- Weight that swings a cutting arm shut when a small head spins at 1,350 rpm.
- Datum: spindle axis, in the arm's rear face; z toward the operator. Arm open.
- It lies on the arm at x −15 to −6, y ±12, where M3 threads wait at (−10.5, ±8).
- The arm swings up to 5.1° toward −x, about a pin at (0, −24).
- Unbalance wanted, with any added pieces: 550 to 700 g mm about the spindle.
- A fixed 10 mm post stands at (−24, 0) along the full length. From it a stop screw reaches in to x −16.9 at z −12.5, and a 4 mm return spring at z −4.5, which ends at x −23 and is 14.5 mm long when fitted.
- Room: a disc at z −23.5; 31.5 mm from the spindle when closed; a sliding finger up to x −4.
- Thousand-off yearly; dry, dusty air.

The weight must lie as far out as it can, yet pass a fixed post. A half moon of 28 mm radius and 22 mm length does this, with a 16 mm notch round the post. At full swing its wings drift more than 2 mm sideways, and the notch still clears the post. The outside then reaches about 30 mm.

Material follows from the unbalance. In this shape solid 6061 gives about 460 g mm, too little, and solid steel about 1,340, too much. So I mill it from aluminium flat bar and press a steel dowel pin, 8 × 20 mm, into each wing, at x −16.5. That comes to about 620 g mm.

A 9 mm thick web lies on the arm. Two M3 screws pass through it from behind, sunk 7 mm. The spring sits in a pocket 6 mm across and 6.5 mm deep, set 0.7 mm to one side because the swing carries it across by more than a millimetre. One wing has a shallow 6 mm spot face. The surface is polished.

The model, in FreeCAD:

```python
"""Flyweight. A half moon, notched round the stop post; origin on the spindle, in the face that lies on the carrier."""

import FreeCAD as App
import Part
from FreeCAD import Vector

LEAD_IN = 0.3  # on shaft ends and short seats
CLEAR = {3: 3.4, 4: 4.5, 5: 5.5}
COUNTERBORE = {3: (6, 3.3), 4: (8, 4.4), 5: (10, 5.4)}  # across, deep
HEAD_D = 62
CARRIER_X = 44.5
CARRIER_BACK = 15
CARRIER_OUTSIDE_R = 1.5
FLY_R, FLY_L, FLY_TIP = 28, 22, 14
FLY_NOTCH_W, FLY_NOTCH_R, FLY_BLEND = 16, 4.2, 4
FLY_SPOT_D, FLY_SPOT, FLY_SPOT_X, FLY_SPOT_ANGLE = 6, 1, 40.5, 217  # a shallow spot face on the near wing
FLY_SEAT_W, FLY_SEAT_T = 24, 9  # where it lies on the carrier
FLY_SCREW_SPAN, FLY_SCREW_SINK = 16, 7
FLY_SCREWS = [(FLY_SEAT_T / 2 - CARRIER_BACK, s * FLY_SCREW_SPAN / 2) for s in (-1, 1)]
FLY_PIN_SEAT_D = 7.98
FLY_PINS = [(-16.5, s * 14) for s in (-1, 1)]
SPRING_X = 40
SPRING_POCKET_D = 6
SPRING_POCKET = 6.5
SPRING_POCKET_Y = 0.7  # the pocket drifts across the spring by twice this as the blade closes


def facing(origin, z_dir):
    """A place whose z points along z_dir."""
    return App.Placement(Vector(*origin), App.Rotation(Vector(0, 0, 1), Vector(*z_dir)))


def radial(angle, r, z):
    """A place at radius r whose z points away from the spindle."""
    turn = App.Placement(Vector(0, 0, 0), App.Rotation(Vector(0, 0, 1), angle))
    return turn * App.Placement(Vector(r, 0, z), App.Rotation(Vector(0, 1, 0), 90))


def seat(d, depth, mouth=LEAD_IN):
    """The room of a reamed or bored seat under z = 0, with its lead-in."""
    bore = Part.makeCylinder(d / 2, depth - mouth, Vector(0, 0, -depth))
    return bore.fuse(Part.makeCone(d / 2, d / 2 + mouth, mouth, Vector(0, 0, -mouth)))


def upright(shape):
    """The edges of a shape that run along z."""
    return [e for e in shape.Edges if e.BoundBox.ZLength > FLY_L / 2]


inner, heel = CARRIER_BACK - FLY_SEAT_T, FLY_SEAT_W / 2
corners = [(-inner, -heel), (-inner, heel), (-FLY_TIP, FLY_R), (-HEAD_D, FLY_R), (-HEAD_D, -FLY_R), (-FLY_TIP, -FLY_R)]
outline = Part.makePolygon([Vector(x, y, -FLY_L) for x, y in corners + corners[:1]])
weight = Part.makeCylinder(FLY_R, FLY_L, Vector(0, 0, -FLY_L))
weight = weight.common(Part.Face(outline).extrude(Vector(0, 0, FLY_L)))

notch = Part.makeBox(FLY_R, FLY_NOTCH_W, FLY_L, Vector(-CARRIER_BACK - FLY_R, -FLY_NOTCH_W / 2, -FLY_L))
notch = notch.makeFillet(FLY_NOTCH_R, [e for e in upright(notch) if e.CenterOfMass.x > -CARRIER_BACK - 0.01])
weight = weight.cut(notch)

# the tips of the wings, then the mouth of the notch
weight = weight.makeFillet(CARRIER_OUTSIDE_R, [e for e in upright(weight) if abs(e.CenterOfMass.y) > FLY_NOTCH_W])
weight = weight.makeFillet(FLY_BLEND, [e for e in upright(weight) if e.CenterOfMass.x < FLY_BLEND - FLY_R])

spot = Part.makeCylinder(FLY_SPOT_D / 2, 2 * FLY_SPOT, Vector(0, 0, -FLY_SPOT))
weight = weight.cut(spot.transformed(radial(FLY_SPOT_ANGLE, FLY_R, FLY_SPOT_X - CARRIER_X).toMatrix()))

screw = Part.makeCylinder(CLEAR[3] / 2, FLY_L, Vector(0, 0, -FLY_L))
screw = screw.fuse(Part.makeCylinder(COUNTERBORE[3][0] / 2, FLY_SCREW_SINK, Vector(0, 0, -FLY_SCREW_SINK)))
for at in FLY_SCREWS:
    weight = weight.cut(screw.transformed(facing((*at, -FLY_L), (0, 0, -1)).toMatrix()))

pocket = Part.makeCylinder(SPRING_POCKET_D / 2, SPRING_POCKET, Vector(0, 0, -SPRING_POCKET))
pocket = pocket.transformed(radial(180, CARRIER_BACK, SPRING_X - CARRIER_X).toMatrix())
weight = weight.cut(pocket.translated(Vector(0, SPRING_POCKET_Y, 0)))

pin_seat = seat(FLY_PIN_SEAT_D, FLY_L)
for at in FLY_PINS:
    weight = weight.cut(pin_seat.transformed(facing((*at, -FLY_L), (0, 0, -1)).toMatrix()))

result = weight
Part.show(result)
```
